The hook head of a door lifter hangs from a sliding carrier and has to stay plumb while the arm moves. This link joins the two. One a year.

Datum: the axis of the carrier's journal, which is level.
- Journal: 5.95 mm in diameter and 9.6 mm long between a shoulder and a screw head. The head swings on it by up to 30 degrees each way.
- Head bracket: its top face is 21 mm below the axis. It is 1.2 mm thick, with a 6.1 mm hole.
- Guide block, directly under the bracket: a 6 mm bore, and a 2.5 mm cross hole 27 mm below the axis.
- Nothing may reach lower than 31.3 mm, where a moving tab passes.
- The head must hang square to the journal and not turn about the upright.
- Pull: about 10 N, with jerks, and a thumb's push when it is reset.

Seen from the side this is a round part with one eye, so I turn it from 6061 bar and drill the rest.

The top is an 11 mm ball with a 6 mm eye. Where the eye breaks out, the ball is 9.1 mm wide once the lead-in is cut, which fits the 9.6 mm journal with 0.5 mm to spare. Its round sides leave only a narrow ring to rub on shoulder and screw head. One mouth has a lead-in for the journal.

Below it a 5 mm neck runs into a collar, 10 mm across and 9 mm high, which sits on the bracket. A 5.95 mm spigot, 10 mm long, passes through bracket and block and stops at 31 mm. It is weakest at its cross hole, where about 13 mm² are left, at 10 / 13 = 0.8 N/mm².

A 2.5 mm cross hole takes a spring pin that carries the head and stops it from turning. Eye and cross hole are drilled in one jig, square to each other, because that angle is what keeps the hook square.

CAD program (CadQuery, mm):

```python
"""Swivel. A ball eye on a collar; its spigot is the pilot of bracket and guide block, and is cross-drilled in the same jig as the eye."""

from math import sqrt
import cadquery as cq

PLAY = 0.05  # running clearance, taken off the pins
EDGE = 0.3  # lead-in chamfers
PIN_LEAD = 0.5
CROSS_PIN_D = 2.5
PIVOT_D = 6
SWIVEL_BALL = 11
SWIVEL_NECK = 5
SWIVEL_COLLAR = 10
SWIVEL_DROP = 21
SWIVEL_SPIGOT = 10
SWIVEL_PIN_Z = -27

SWIVEL_COLLAR_H, SWIVEL_MOUTH = 9, sqrt(SWIVEL_BALL**2 - PIVOT_D**2) / 2

swivel = (
    cq.Workplane("XY")
    .circle(SWIVEL_NECK / 2)
    .extrude(-SWIVEL_DROP)
    .union(cq.Workplane("XY").sphere(SWIVEL_BALL / 2))
    .faces("<Z")
    .workplane()
    .circle(SWIVEL_COLLAR / 2)
    .extrude(-SWIVEL_COLLAR_H)
    .faces("<Z")
    .workplane()
    .circle((PIVOT_D - PLAY) / 2)
    .extrude(SWIVEL_SPIGOT)
    .faces("<Z")
    .edges()
    .chamfer(PIN_LEAD)
)

swivel = swivel.cut(cq.Workplane("XZ").circle(PIVOT_D / 2).extrude(SWIVEL_BALL, both=True))

# lead-in
lead_in = cq.Solid.makeCone(
    PIVOT_D / 2 - EDGE,
    PIVOT_D / 2 + 2 * EDGE,
    3 * EDGE,
    pnt=cq.Vector(0, 2 * EDGE - SWIVEL_MOUTH, 0),
    dir=cq.Vector(0, -1, 0),
)
swivel = swivel.cut(cq.Workplane(obj=lead_in))

swivel = swivel.cut(
    cq.Workplane("YZ", origin=(0, 0, SWIVEL_PIN_Z))
    .circle(CROSS_PIN_D / 2)
    .extrude(PIVOT_D, both=True)
)

result = swivel
```
